Buds break off stems at five short tubes and have to end up in a bin below. Design what catches and guides them. Datum: the feed centre, on the front face of the machine's front plate; x right, y up.

The front plate has a window 114 x 36 mm at the datum and takes M8 screws at x ±73.5, y 69.5 and -87.5. Over your part goes a die plate, 160 x 92 mm and centred, with its own M8 screws at x ±73.5, y 0. It presses back with up to 1,780 N. The tubes' mouths stand up to 25 mm in front of the front plate.

The face leans back 10 degrees. The bin is 500 mm wide and stands on the floor below, in front of the machine.

Buds are sticky and sold for use, and everything is wiped with alcohol daily. We build 300 machines a year.

Sticky buds and daily alcohol call for stainless 304. It is 2 mm sheet from one blank, laser cut and folded, with the rim's corners closed by TIG and then passivated.

The tray is an octagon, 364 mm wide and 360 high, set 9 mm below the feed centre. Its rim is 48 mm deep and so stands 23 mm beyond the longest tube, which catches buds that jump sideways. The cut lower corners slope at 45 degrees and lead buds to the middle.

There the bottom rim runs on into a spout, 194 mm wide and 62 long, bent 45 degrees down, with side wings. It is much narrower than the bin. Because the face leans back, the bottom rim climbs 10 degrees towards the front, so some buds bank up there until others push them over.

Round the window the sheet is flat and merely clamped, so the pull squeezes it and doesn't bend it. The window matches the front plate's, and six 9 mm holes pass the screws.

The model, in FreeCAD:

```python
"""Tray. One blank; the rim's corners are closed by TIG before passivating, and drawn as open seams.

The origin is the octagon's middle on the sheet's back face, 9 mm below the feed centre; x right, y up, z to the front.
"""

import FreeCAD as App
import Part
from FreeCAD import Vector
from math import dist, radians, tan

SHEET, BEND_R, SEAM = 2, 2, 0.3
TRAY_W, TRAY_H, TRAY_CORNER, TRAY_DROP, RIM = 364, 360, 87, 9, 48
SPOUT_W, SPOUT_L, SPOUT_ANGLE, WING = 194, 62, 45, 27
SCREW_X, SCREW_PITCH = 73.5, 157
WINDOW = (114, 36)
FOLD = BEND_R + SHEET  # a square bend takes this off each leg
TRAY_SCREWS = [(x, y - TRAY_DROP) for x in (-SCREW_X, SCREW_X) for y in (-SCREW_PITCH / 2, SCREW_PITCH / 2)]
DIE_SCREWS = [(-SCREW_X, 0), (SCREW_X, 0)]
CLEAR = {4: 4.5, 5: 5.5, 6: 6.6, 8: 9}


def edge(x, y, heading):
    """The middle of a sheet's edge; heading points off the sheet."""
    return App.Placement(Vector(x, y, 0), App.Rotation(Vector(0, 0, 1), heading - 90))


def shift(x, y, z):
    return App.Placement(Vector(x, y, z), App.Rotation())


def bend_axis(angle):
    return FOLD if angle > 0 else -BEND_R


def bend(at, width, angle):
    """The curved strip that starts at an edge; a positive angle folds up."""
    w = width / 2
    section = Part.Face(
        Part.makePolygon(
            [Vector(-w, 0, 0), Vector(-w, 0, SHEET), Vector(w, 0, SHEET), Vector(w, 0, 0), Vector(-w, 0, 0)]
        )
    )
    direction = Vector(1 if angle > 0 else -1, 0, 0)
    strip = section.revolve(Vector(0, 0, bend_axis(angle)), direction, abs(angle))
    strip.Placement = at
    return strip


def past(at, angle):
    """Where the flange starts after that bend."""
    turn = App.Placement(Vector(0, 0, bend_axis(angle)), App.Rotation(Vector(1, 0, 0), angle))
    return at * turn * shift(0, 0, -bend_axis(angle))


def flange(at, width, length):
    """The flat sheet that runs on from an edge."""
    sheet = Part.makeBox(width, length, SHEET, Vector(-width / 2, 0, 0))
    sheet.Placement = at
    return sheet


def setback(angle):
    return FOLD * tan(radians(angle / 2))


x, y, cut = TRAY_W / 2 - FOLD, TRAY_H / 2 - FOLD, TRAY_CORNER - FOLD + setback(45)
corners = [(cut - x, -y), (x - cut, -y), (x, cut - y), (x, y - cut), (x - cut, y), (cut - x, y), (-x, y - cut), (-x, cut - y)]
outline = Part.makePolygon([Vector(a, b, 0) for a, b in corners + corners[:1]])
tray = Part.Face(outline).extrude(Vector(0, 0, SHEET))

folds = []
for k, (a, b) in enumerate(zip(corners, corners[1:] + corners[:1])):
    at, length = edge((a[0] + b[0]) / 2, (a[1] + b[1]) / 2, 45 * k - 90), dist(a, b)
    wall = past(at, 90)
    folds += [
        bend(at, length - SHEET, 90),
        flange(wall, length - SHEET, RIM - FOLD),
        flange(
            wall * shift(0, SHEET, 0),
            length + 2 * BEND_R * tan(radians(22.5)) - SEAM,
            RIM - FOLD - SHEET,
        ),
    ]

lip = past(edge(0, -y, -90), 90) * shift(0, RIM - FOLD, 0)
spout = past(lip, -SPOUT_ANGLE)
folds += [bend(lip, SPOUT_W - 2 * FOLD, -SPOUT_ANGLE), flange(spout, SPOUT_W - 2 * FOLD, SPOUT_L)]
for s in (-1, 1):
    at = spout * edge(s * (SPOUT_W / 2 - FOLD), (SPOUT_L + SHEET) / 2, 90 - s * 90)
    folds += [bend(at, SPOUT_L - SHEET, 90), flange(past(at, 90), SPOUT_L - SHEET, WING - FOLD)]
tray = tray.multiFuse(folds).removeSplitter()

floor = Vector(0, TRAY_DROP, 0)
window = Part.makeBox(WINDOW[0], WINDOW[1], SHEET, floor - Vector(WINDOW[0] / 2, WINDOW[1] / 2, 0))
window = window.makeFillet(6, [e for e in window.Edges if abs(e.tangentAt(e.FirstParameter).z) > 0.9])
screws = [Part.makeCylinder(CLEAR[8] / 2, SHEET, floor + Vector(a, b, 0)) for a, b in TRAY_SCREWS + DIE_SCREWS]

result = tray.cut([window] + screws).removeSplitter()
Part.show(result)
```
